Two ball bearings, 15×28×7, carry a vertical spindle in a robot's hip. A ledge in their housing, 25 mm in bore and nominally 8.5 long, keeps the outer rings apart. We need the piece that keeps the inner rings apart by the same distance, so the bearings neither bind nor rattle.

It sits on the 15 mm spindle and turns with it. The inner rings' shoulders are 19.2 mm across. Halfway along, an M4 screw passes through it from one side into the spindle. The ledge's length varies a little from housing to housing and can be measured before this piece is finished.

It carries no working load: the leg's weight goes through the ledge. Dry, indoors. Make four a year.

With no working load, 6061 is strong enough, and a plain turned ring does the job. Its length is what matters: 8.5 mm nominal, faced to match the ledge of its own housing.

The bore is 15.2 mm, so it slides over the spindle without locating on it. The outside is 18 mm, inside the 19.2 mm shoulder, so the ring touches only the inner rings and stays 3.5 mm from the ledge all round. That leaves a wall of 1.4 mm, enough to face without bending it.

One 5 mm hole at mid-length, drilled through one wall only, passes the M4 screw with 1 mm of play. The fitter can turn the ring until its hole meets the spindle's thread.

The model, in FreeCAD:

```python
"""Yaw spacer."""

import FreeCAD as App
import Part
from FreeCAD import Vector

YAW_BEARING_BORE = 15  # 6902, sealed, 2.26 kN static
SHIM_PLAY = 0.1
LEDGE_L = 8.5
SPACER_D = 18
SPACER_HOLE = 5

SPACER_BORE = YAW_BEARING_BORE + 2 * SHIM_PLAY


def make_yaw_spacer():
    """The spindle's screw passes its hole, toward +x."""
    spacer = make_ring(SPACER_BORE, SPACER_D, LEDGE_L)
    hole = Part.makeCylinder(
        SPACER_HOLE / 2,
        SPACER_D / 2,
        Vector(SPACER_D / 2, 0, LEDGE_L / 2),
        Vector(-1, 0, 0),
    )
    return spacer.cut(hole).removeSplitter()


def make_ring(inside, outside, width):
    """A washer or spacer, or one ring of a bearing."""
    ring = Part.makeCylinder(outside / 2, width)
    return ring.cut(Part.makeCylinder(inside / 2, width))


result = make_yaw_spacer()
Part.show(result)
```
